Needed: the shaft joining motor, brake and angle sensor to a reducer in a powered leg, 400 a year. Up to 160 to 1 follows, so inertia counts.

Distances in mm from the reducer input's end face:
- Input: 34 outside, six M3 threads, 4.5 deep, on a 27.5 circle.
- Motor rotor: a ring, bore 40, glued on from 2 to 16.
- Ball bearing 10 × 19 × 5, from 21 to 26; its inner ring is 12.9 outside.
- Beyond it the shaft passes a 16 hole, then a 12 hole from 36 to 38.
- Brake hub: bore 6, from 38 to 46, with a 2 × 2 × 8 key from 38.5.
- Sensor magnet: stands on the shaft's end face at 67, in a sleeve with a 6 bore.

Motor torque peaks at 1.2 N m, the brake holds 0.5 N m, and speed reaches 3,500 rpm.

Seen from the leg, this shaft's inertia is multiplied by 160², so I turn it from 6061-T6 and not steel. The torques allow it: in the 6 mm tail the brake's 0.5 N m makes only 12 MPa, before the keyway.

A shallow socket, 34.02 mm wide and 2 mm deep, centres the shaft on the reducer's input. Six 3.4 mm holes run through the hub for M3 screws. The rotor's seat is 39.96 mm, which leaves room for glue, and a 44 mm flange sets its depth.

From there the shaft steps down, so every part slides on from the far end. A 12.4 mm shoulder meets only the bearing's inner ring. The journal is 10.01 mm, a light press. Then come 9.4 mm through the holes and 5.98 mm for the brake hub and the magnet's sleeve.

Both ends are turned, the key's seat is milled, and the screw holes are drilled in a jig.

CAD program (CadQuery, mm):

```python
"""Rotor shaft. The reducer input's end face, from which the brief measures, lies at z = 31.5; z runs toward the magnet."""

import cadquery as cq

SHEET_2 = 1.9
PRESS = 0.01
INPUT_Z = 31.5
INPUT_D = 34
INPUT_PCD = 27.5
BRAKE_SEAT = 67.5
STATOR_Z = 35.5
STATOR_STACK = 10
ROTOR_BORE = 40
ROTOR_TOP = STATOR_Z + STATOR_STACK + 2
TAIL_BEARING_Z = 52.5
BRAKE_Z = BRAKE_SEAT + SHEET_2
SHAFT_END = 98.5
KEY_Z = 70


def half_section(*points):
    """Half of a turned piece, through points (radius, z)."""
    return cq.Workplane("XZ").polyline(points).close()


foot, seat, journal = INPUT_Z - 2, ROTOR_BORE / 2 - 0.02, TAIL_BEARING_Z + 5.5
shaft = half_section(
    (0, INPUT_Z), (INPUT_D / 2 + 0.01, INPUT_Z), (INPUT_D / 2 + 0.01, foot + 0.4), (INPUT_D / 2 + 0.4, foot),
    (22, foot), (22, STATOR_Z - 2), (seat, STATOR_Z - 2), (seat, ROTOR_TOP - 0.5), (seat - 0.5, ROTOR_TOP),
    (6.2, ROTOR_TOP), (6.2, TAIL_BEARING_Z), (5 + PRESS / 2, TAIL_BEARING_Z), (5 + PRESS / 2, journal),
    (4.7, journal + 0.5), (4.7, BRAKE_Z - 0.4), (2.99, BRAKE_Z - 0.4), (2.99, SHAFT_END - 0.3),
    (2.7, SHAFT_END), (0, SHAFT_END),
).revolve(360, (0, 0, 0), (0, 1, 0))

shaft = (
    shaft.copyWorkplane(cq.Workplane("XY", origin=(0, 0, ROTOR_TOP)))
    .polarArray(INPUT_PCD / 2, 0, 360, 6)
    .hole(2 * 1.7, ROTOR_TOP - INPUT_Z)
)

# seat of a DIN 6885 key, 2 x 2 x 8
key_seat = cq.Workplane("YZ", origin=(1.8, 0, KEY_Z + 4)).slot2D(8, 2 - 2 * PRESS, 90).extrude(2)

result = shaft.cut(key_seat)
```
